Six screws grip a live copper busbar and so hold a 1.06 kg current transformer in any attitude. Each needs an insulating foot on its tip.

- Screw: M5 x 0.8, tip flat 4.2 mm across. The foot stays on it for good and turns with it against the bar.
- Push: 140 N as fitted, 460 N if overtightened. The six together must hold 52 N, five times the weight, without slipping.
- Bar to screw: 380 V to earth, with at least 5.5 mm clearance and 6.3 mm creepage; 2.5 kV test.
- With the screw run right out, 23 mm remains between its nut bracket and the thickest bar.
- The casing beside the screw is 5.5 mm from the axis and reaches 3 mm past the bracket towards the bar. A fillet in that corner comes within 4 mm of the axis.
- Elsewhere, 12.5 mm of radius is free.
- 120,000 a year, for dusty indoor switchrooms at -12 to +45 °C, flame rating V-0.

Grip, insulation and a short length decide this shape: a 14.5 mm disc on a narrow hub, 9.5 mm long in all, so it fits the 23 mm left beside the thickest bar, with 13.5 mm to spare.

The hub is 5.5 mm long, which keeps the disc 2.5 mm clear of the casing's edge when the screw is run out. At 7.6 mm across its end it also passes the fillet.

The face is dished 1 mm, so the pad bears on its rim and doesn't rock on a high centre. At a friction of 0.25, six pads hold 6 x 140 x 0.25 = 210 N.

The screw tip presses on the floor of a blind hole, with 3 mm of plastic before the dish. The thread, locked with adhesive, only keeps the pad on. Creepage over the rim and down the hub is about 14 mm.

At 460 N the floor, taken as a plate on its rim, sees roughly 2.5 x 1.5 x 460 / (π x 3²) = 61 MPa. That calls for a glass-filled nylon, PA6-GF30 V0, injection-moulded with an unscrewing core for the thread.

The model, in CadQuery:

```python
"""Pad. Screwed onto the clamp screw's tip, which lies at z = 0."""

import cadquery as cq

PLAY = 0.1
CLAMP_D = 5
PAD_D, PAD_T, PAD_RIM, PAD_DISH, HUB_D, HUB_H = 14.5, 4, 1.2, 1, 7.6, 5.5
EJECTOR_D, EJECTOR_AT, EJECTOR_DEEP = 2.2, 5.5, 0.2
PAD_THREAD = 5.5  # only keeps the pad on, with adhesive; the tip presses on the hole's floor

face = HUB_H + PAD_T - PAD_THREAD
pad = (
    cq.Workplane("XZ")
    .polyline([(0, face), (0, 0), (CLAMP_D / 2, 0), (CLAMP_D / 2, -PAD_THREAD), (HUB_D / 2, -PAD_THREAD),
               (HUB_D / 2 + PLAY, face - PAD_T), (PAD_D / 2, face - PAD_T), (PAD_D / 2 - PLAY, face)])
    .close()
    .revolve(360, (0, 0, 0), (0, 1, 0))
    .edges(">Z")
    .fillet(PAD_RIM / 2)
)

# spherical dish, PAD_DISH deep, that leaves the rim standing
dish_r = ((PAD_D / 2 - PAD_RIM) ** 2 + PAD_DISH**2) / (2 * PAD_DISH)
pad = pad.cut(cq.Workplane("XY", origin=(0, 0, face - PAD_DISH + dish_r)).sphere(dish_r))

ejectors = (
    cq.Workplane("XY", origin=(0, 0, face - PAD_T))
    .pushPoints([(0, side * EJECTOR_AT) for side in (-1, 1)])
    .circle(EJECTOR_D / 2)
    .extrude(EJECTOR_DEEP)
)

result = pad.cut(ejectors)
```
